Behind the discharge head of a chip conveyor, the belt needs a lid that keeps chips and splashing coolant inside; it carries nothing but itself. With x in mm from the casing's front and heights from its underside, the lid runs from a cross bar that ends at x = 490, top at 191, to a collar at x = 990, over side walls whose outer faces are 593 apart and whose top edges are at 139. Pockets for the host's fixing lugs stand on the outside of those walls up to 110, and the belt's own walls pass inside at up to 132. Ahead of 490 the side walls rise to 191 and are bare, and the lid's sides should run into them without a step that can be felt as an edge; 200 are made a year.

With no load to carry, 2 mm S235 is enough. The hood is laser-cut and folded twice into a channel that opens downward, 500 long and 597 wide, so it slips over the side walls with its inside faces against them.

Its sides are 75 high. From the top at 191 they come down to 116, which laps the walls by 23 and stays 6 above the lug pockets. Inside, 57 is left over the belt's walls.

The lap alone doesn't hold coolant: what runs down inside the sides gets between them and the walls, and drips out at 116. Once the hood is welded on and painted, it therefore gets a bead of coolant-proof polyurethane sealant along both lower edges and up its sides at the collar.

Lapping outside leaves the hood 2 proud of the bare walls at its front end. Each side is therefore ground down there at 6 degrees, from full thickness to an edge of 0.3, over (2 - 0.3) / tan 6° = 16 of length. The rest keeps its full 2. By itself, that edge would still stand 0.3 proud of the walls, which a finger feels. So the front edges are welded to the walls before grinding, over their full height and with a fillet that reaches 4 ahead of them, and the slope is ground on over the weld until it runs out, 0.3 / tan 6° = 2.9 further on.

The part in build123d (millimetres):

```python
"""Front hood. Its sides are ground down to blend into the head's once it is welded on, and sealed after painting. Here x starts at its front end, 490 from the casing's front, and z = 0 is its top, at 191."""

from build123d import *

SHEET = 2
WIDTH, HEIGHT = 597, 191
SIDE_Y = WIDTH / 2 - SHEET  # outer face of a side plate
SEAM_Z = 116
BAR_X = 440
BAR_W = 50
HOOD_X = BAR_X + BAR_W
BLEND, BLEND_LAND = 6, 0.3  # the front hood's sides run out at so many degrees, to this edge; a weld ahead of it carries the slope on to the wall
COLLAR_X = 990
INFEED_W = 635


def folded(corners, t, r=None):
    """Section of a sheet that lies to the left of a line of corners; r is the inside radius of its bends."""
    line = [Vector(c) for c in corners]
    ways = [(b - a).normalized() for a, b in zip(line, line[1:])]
    lefts = [Vector(-w.Y, w.X) for w in ways]
    other = [p + (m + n) * (t / (1 + m.dot(n))) for p, m, n in zip(line, lefts[:1] + lefts, lefts + lefts[-1:])]
    with BuildSketch() as section:
        Polygon(*line, *other[::-1], align=None)
        for k in range(1, len(line) - 1):
            inner, outer = (other[k], line[k]) if ways[k - 1].cross(ways[k]).Z > 0 else (line[k], other[k])
            fillet(section.vertices().sort_by_distance(inner)[0], r or t)
            fillet(section.vertices().sort_by_distance(outer)[0], (r or t) + t)
    return section.sketch


def both_sides(half):
    """A symmetric outline from its right half, listed from the bottom up."""
    return [*half, *[(-u, v) for u, v in half[::-1]]]


def hood(length, edge_z):
    with BuildPart() as cover:
        extrude(Plane.YZ * folded(both_sides([(WIDTH / 2, edge_z - HEIGHT), (WIDTH / 2, 0)]), SHEET), length, dir=(1, 0, 0))
    return cover.part


foot = Vector(0, SIDE_Y + BLEND_LAND)
with BuildSketch() as wedges:
    Polygon(foot, foot + Vector(BAR_W, 0).rotate(Axis.Z, BLEND), (0, INFEED_W / 2), align=None)
    mirror(about=Plane.XZ)
with BuildPart() as cover:
    add(hood(COLLAR_X - HOOD_X, SEAM_Z))
    extrude(wedges.sketch, HEIGHT, both=True, mode=Mode.SUBTRACT)

result = cover.part
```
